- Grips a welding torch and joins it to the bracket of a robot's hand.
- Torch: round insulated body, 34 mm in diameter. It must be possible to slide, turn and lock it by hand tool.
- Datum: the torch's axis, and the bracket's flat face square to it. Two M5 screws come through that face, 57 and 70 mm from the axis, and stand out 7 mm.
- The bracket covers this face from 48 to 75.8 mm from the axis; farther out it bends down below the face, and the holder must end short of that. The torch passes freely beside it.
- Load: the hose enters the torch 320 mm above the face and pulls sideways with up to 50 N. The aim of the wire must not shift.
- Heat and spatter from below.
- 300 a year.

A torch that has to slide and turn, yet hold its aim, wants a slit clamp rather than set screws, which would dent its insulated body.

The ring is 50 mm outside, bored to 34 mm and 40 mm long. The hose's pull gives 50 N x 340 mm = 17 N m at the ring's middle, which presses on the bore with 6 x 17,000 / (34 x 40²) = 1.9 MPa. A 2 mm slit runs out through an ear, and two M4 x 16 screws close it. They thread into the far half of the ear, so no nuts are needed.

Opposite the ear, an arm 20 mm wide reaches 75 mm from the axis. Two M5 threads, 9 mm deep, take the bracket's screws. The arm's lower outer corner is cut off at a slant to save weight, as the threads need only the upper part.

I mill it from 6061 plate in three set-ups and leave it bare. Aluminium stands the heat that would soften a printed clamp.

The model, in build123d:

```python
"""Torch holder. The origin lies on the torch's axis, in the bracket's face; Z runs down the torch, so the model stands upside down."""

from collections import namedtuple
from math import radians, tan
from build123d import *

PITCH = {2: 0.4, 2.5: 0.45, 3: 0.5, 4: 0.7, 5: 0.8, 6: 1, 8: 1.25, 10: 1.5, 12: 1.75, 20: 1.5, 22: 1, 25: 1.5, 33: 2}  # ISO 261; from M20 on, the fine threads of panel fittings
DRILL_POINT = 118
LEAD_IN = 0.5  # chamfer on spigots, bores and shaft ends
CRANK_SCREWS = (-70, -57)
HOLDER_D, HOLDER_H, HOLDER_WEB, HOLDER_TAIL, HOLDER_EAR, HOLDER_SLIT = 50, 40, 20, 75, (35, 16), 2
TORCH_D = 34
UP = (0, 0, 1)
Drill = namedtuple("Drill", "at along d depth tap sink seat ream", defaults=(0, 0, None, False))  # tap: thread depth; sink: countersink; seat: counterbore (d, depth)


def chamfered(points):
    """The corners of a turned section, given as (diameter, z) or (diameter, z, chamfer), as (radius, z)."""
    plain, corners = [Vector(p[0] / 2, p[1]) for p in points], []
    for k, point in enumerate(points):
        sides = (plain[k - 1], plain[(k + 1) % len(plain)])
        corners += [plain[k] + (side - plain[k]).normalized() * point[2] for side in sides] if len(point) > 2 else [plain[k]]
    return [(corner.X, corner.Y) for corner in corners]


def turned(points):
    """The half section of a round piece, to revolve about Z."""
    return Face(Wire.make_polygon([(r, 0, z) for r, z in chamfered(points)]))


def outline(points, plane=Plane.XY):
    """A face through corners (x, y) or (x, y, fillet radius), laid on a plane."""
    face = Face(Wire.make_polygon([p[:2] for p in points]))
    for p in points:
        if len(p) > 2:
            face = face.fillet_2d(p[2], [face.vertices().sort_by_distance((p[0], p[1], 0))[0]])
    return plane.location * (face if face.normal_at().Z > 0 else -face)


def block(x, y, z, radius=0):
    """A block between two values on each axis, with rounded upright edges."""
    solid = Solid.make_box(x[1] - x[0], y[1] - y[0], z[1] - z[0], Plane((x[0], y[0], z[0])))
    return solid.fillet(radius, solid.edges().filter_by(Axis.Z)) if radius else solid


def tapped(at, along, d, length):
    return Drill(at, along, d, length + 3 * PITCH[d], tap=length)


def tapped_through(at, along, d, wall):
    return Drill(at, along, d, wall + 3.6 * PITCH[d], tap=wall + 2 * PITCH[d])


def drill(holes):
    """Hole feature: plain, tapped, countersunk or counterbored, ending in the drill's point; with no depth, the countersink's cone alone."""
    cutters = []
    for h in holes:
        core = h.d - PITCH[h.d] if h.tap else h.d
        mouth = [(h.sink, -0.01), (h.sink, 0), (h.d, (h.sink - h.d) / 2)] if h.sink else [(h.seat[0], 0), h.seat, (h.d, h.seat[1])] if h.seat else [(h.d, 0)]
        thread = [(h.d, h.tap), (core, h.tap)] if h.tap else []
        bottom = [*thread, (core, h.depth), (0, h.depth + core / 2 / tan(radians(DRILL_POINT / 2)))]
        section = turned([(0, mouth[0][1]), *(mouth + bottom if h.depth else mouth[:2] + [(0, h.sink / 2)])])
        cutters.append(Plane(h.at, z_dir=h.along).location * Solid.revolve(section, 360, Axis.Z))
    add(cutters, mode=Mode.SUBTRACT)


def holder_outline():
    with BuildSketch() as holder:
        Circle(HOLDER_D / 2)
        Rectangle(HOLDER_TAIL, HOLDER_WEB, align=(Align.MAX, Align.CENTER))
        Rectangle(*HOLDER_EAR, align=(Align.MIN, Align.CENTER))
        fillet(holder.vertices().filter_by_position(Axis.X, -HOLDER_D / 2, HOLDER_D / 2), 6.5)
    return holder.sketch


def holder_bevel():
    """What is cut off the web's lower corner, from the side."""
    return [(-HOLDER_TAIL - 3, 9), (-HOLDER_TAIL + 34, HOLDER_H + 3), (-HOLDER_TAIL - 3, HOLDER_H + 3)]


def holder_clamp_holes():
    return [Drill((HOLDER_EAR[0] - 5, HOLDER_EAR[1] / 2 + 2, z), (0, -1, 0), 4.5, HOLDER_EAR[1] / 2 + 1.2, seat=(7.6, 2)) for z in (9, HOLDER_H - 9)]


def holder_holes():
    return ([tapped((x, 0, 0), UP, 5, 9) for x in CRANK_SCREWS] + holder_clamp_holes()
            + [tapped_through((h.at[0], -HOLDER_SLIT / 2, h.at[2]), (0, -1, 0), 4, HOLDER_EAR[1] / 2) for h in holder_clamp_holes()])


with BuildPart() as holder:
    extrude(holder_outline(), HOLDER_H)
    revolve(turned([(0, 0), (TORCH_D + 2 * LEAD_IN, 0), (TORCH_D, LEAD_IN), (TORCH_D, HOLDER_H), (0, HOLDER_H)]), mode=Mode.SUBTRACT)
    extrude(outline(holder_bevel(), Plane.XZ), HOLDER_WEB, both=True, mode=Mode.SUBTRACT)
    add(block((0, HOLDER_D), (-HOLDER_SLIT / 2, HOLDER_SLIT / 2), (0, HOLDER_H)), mode=Mode.SUBTRACT)
    drill(holder_holes()[:4])
    drill(holder_holes()[4:])

result = holder.part
```
